- One of the stiff folds along the long sides of an accordion's bellows.
- 17 on each long side, so 68,000 a year.
- Datum: the outside face of the bellows, which is 310 mm long, corner to corner.
- Shut, the folds lie at a pitch of 3.5 mm. Together the 17 must give at least 350 mm of draw, about 21 mm each.
- Neighbouring pleats are joined along their outer edges by cloth tape 0.5 mm thick, which reaches 6 mm in and lies inside the fold.
- Leather closes the corners and laps 4 mm onto the pleat's ends. These ends run inward at 45 degrees from a point 13 mm from the corner.
- Reeds stand 25 mm behind the outside face.
- It works against 3 kPa, both ways, and must fold many times without cracking.

A pleat has to be stiff along its length and soft at one crease. Cloth-covered card, 0.5 mm thick, does both: the card resists the air and the cloth carries the fold. It is die-cut flat and folded over a form.

The depth follows from the draw. Each pleat must open to 21 + 3.5 = 24.5 mm. I run the card to 20 mm behind the outside face, which gives legs of about 17 mm from crest to crease. They could span 34 mm, so the pleat never has to pull flat, and the reeds keep 5 mm of clearance.

The crease has an inside radius of 0.75 mm. This leaves 1.5 mm between the legs, enough for two tape hems with 0.5 mm over, and the shut pleat is 2.5 mm thick in its 3.5 mm pitch.

With the ends mitred at 45 degrees, the pleat measures 284 mm along its outer edge and 247 mm at the crease.

CAD program (FreeCAD, mm):

```python
"""Long pleat."""

import FreeCAD as App
import Part
from FreeCAD import Vector

LENGTH = 310
FOLD_PITCH = 3.5
CREST_R = 1.5
BINDING = 0.5
FOLD_DEPTH = 20
CARD = 0.5
GUSSET_TIP = 13


def fold_section(inner, thickness, leg):
    """A U whose bend lies about the origin and whose legs point to +x."""
    outer = inner + thickness
    return Part.Face(Part.Wire([
        Part.LineSegment(Vector(leg, 0, -outer), Vector(0, 0, -outer)).toShape(),
        Part.Arc(Vector(0, 0, -outer), Vector(-outer, 0, 0), Vector(0, 0, outer)).toShape(),
        Part.LineSegment(Vector(0, 0, outer), Vector(leg, 0, outer)).toShape(),
        Part.LineSegment(Vector(leg, 0, outer), Vector(leg, 0, inner)).toShape(),
        Part.LineSegment(Vector(leg, 0, inner), Vector(0, 0, inner)).toShape(),
        Part.Arc(Vector(0, 0, inner), Vector(-inner, 0, 0), Vector(0, 0, -inner)).toShape(),
        Part.LineSegment(Vector(0, 0, -inner), Vector(leg, 0, -inner)).toShape(),
        Part.LineSegment(Vector(leg, 0, -inner), Vector(leg, 0, -outer)).toShape(),
    ]))


VALLEY_R = FOLD_PITCH / 2 - CREST_R + BINDING
CREASE = FOLD_DEPTH - VALLEY_R - CARD  # depth of the axis that pleats and gussets are folded about
GUSSET_ROOT = GUSSET_TIP + FOLD_DEPTH - CREST_R
OVERRUN = 1  # carries the 45 degree mitre past the bend, clear of its tangent
MITRE = [(CREST_R, GUSSET_TIP), (FOLD_DEPTH + OVERRUN, GUSSET_ROOT + OVERRUN)]  # depth, distance from the corner


def pleat_outline(side):
    return [(-depth, side / 2 - at) for depth, at in MITRE] + [(-depth, at - side / 2) for depth, at in MITRE[::-1]]


side = LENGTH

points = [Vector(x, y, -FOLD_PITCH) for x, y in pleat_outline(side)]
outline = Part.Face(Part.makePolygon(points + points[:1])).extrude(Vector(0, 0, 2 * FOLD_PITCH))

fold = fold_section(VALLEY_R, CARD, FOLD_DEPTH).extrude(Vector(0, side, 0))
result = fold.translated(Vector(-CREASE, -side / 2, 0)).common(outline)

Part.show(result)
```
